A drone's main battery leads drop through a slot into a hollow frame rail. The slot's cut aluminium edges would wear through the insulation, so they need a lining.

- Slot: 50 × 19 mm, corners R6, through a plate and the rail's top wall together: 9.5 mm deep in the middle of its ends, 4 mm along its sides. Below it the rail is hollow.
- Through it pass two 8 mm leads, side by side across the 19 mm width at 8.2 mm pitch, and a 3 mm lead.
- During assembly a plug 12 mm across and 30 mm long is drawn through.
- The leads carry up to 300 A for seconds and shake with the airframe.
- The lining must cover the upper edge and must not slip down into the rail.
- Rinse water and crop chemicals reach it.
- 400 a year.

The leads take 8.2 + 8 = 16.2 mm of a 19 mm slot, so the wall has to be thin. At 1.2 mm it leaves 16.6 mm at the mouth and about 16.3 at the foot. A wall of 1.5 mm would leave less than the leads need.

EPDM suits water and vibration, and is soft enough to give as the plug is drawn through. It stands up to most water-based sprays, but swells in oils and in the solvents of some concentrates: these must be rinsed off, and a swollen liner replaced. The liner is compression-moulded with its flange up.

The spigot is 11 mm deep. Along the sides it reaches 7 mm past the metal, and in the middle of the ends 1.5 mm. At 9.5 mm, the slot's greatest depth, it would stop level with the lower edge there, and a moulding that is slightly short would leave that edge bare. A flange 2 mm thick reaches 2.5 mm past the slot all round; it covers the upper edge and stops the liner from falling in. Nothing in the liner's shape stops it from riding up with the leads, so the flange is glued to the plate. The outside tapers by 1° and the inside by 0.6°, for release from the mould and an easy start into the slot.

CAD program (FreeCAD, mm):

```python
"""Lead liner."""

import math
import FreeCAD as App
import Part
from FreeCAD import Vector

PLATE_T = 2.5
RAIL_RIB = 7
LEAD_SLOT = (-126, 50, 19)  # where the battery leads enter the rail: place along the aircraft (not used here), length, width
LEAD_SLOT_R, LINER_WALL, LINER_FLANGE = 6, 1.2, (2.5, 2)  # the slot's corner radius; the liner's wall; its flange's reach and thickness
LINER_PAST = 1.5  # how far the spigot reaches past the slot's lower edge where the metal is deepest, so that a short moulding still covers it


def tan(degrees):
    return math.tan(math.radians(degrees))


def outline(length, width, radius, z):
    """A rectangular wire at height z, its corners rounded."""
    x, y = length / 2 - radius, width / 2 - radius
    centres = [(x, y), (-x, y), (-x, -y), (x, -y)]
    arcs = [
        Part.makeCircle(radius, Vector(cx, cy, z), Vector(0, 0, 1), 90 * i, 90 * (i + 1))
        for i, (cx, cy) in enumerate(centres)
    ]
    edges = []
    for arc, following in zip(arcs, [*arcs[1:], arcs[0]]):
        edges += [arc, Part.makeLine(arc.Vertexes[-1].Point, following.Vertexes[0].Point)]
    return Part.Wire(edges)


def drafted(length, width, z0, z1, draft, radius):
    """A prism that narrows from z0 toward z1."""
    by = abs(z1 - z0) * tan(draft)
    return Part.makeLoft(
        [outline(length, width, radius, z0), outline(length - 2 * by, width - 2 * by, radius, z1)],
        True,  # solid
        True,  # ruled
    )


def liner(length, width, corner, depth):
    """A rubber lining for a window; its flange lies on z = 0."""
    reach, thickness = LINER_FLANGE
    flange = drafted(length + 2 * reach, width + 2 * reach, 0, thickness, 3, corner + reach)
    spigot = drafted(length, width, 0, -depth, 1, corner)
    opening = drafted(length - 2 * LINER_WALL, width - 2 * LINER_WALL, thickness, -depth, 0.6, corner - LINER_WALL)
    return flange.fuse(spigot).cut(opening)


result = liner(*LEAD_SLOT[1:], LEAD_SLOT_R, PLATE_T + RAIL_RIB + LINER_PAST)
Part.show(result)
```
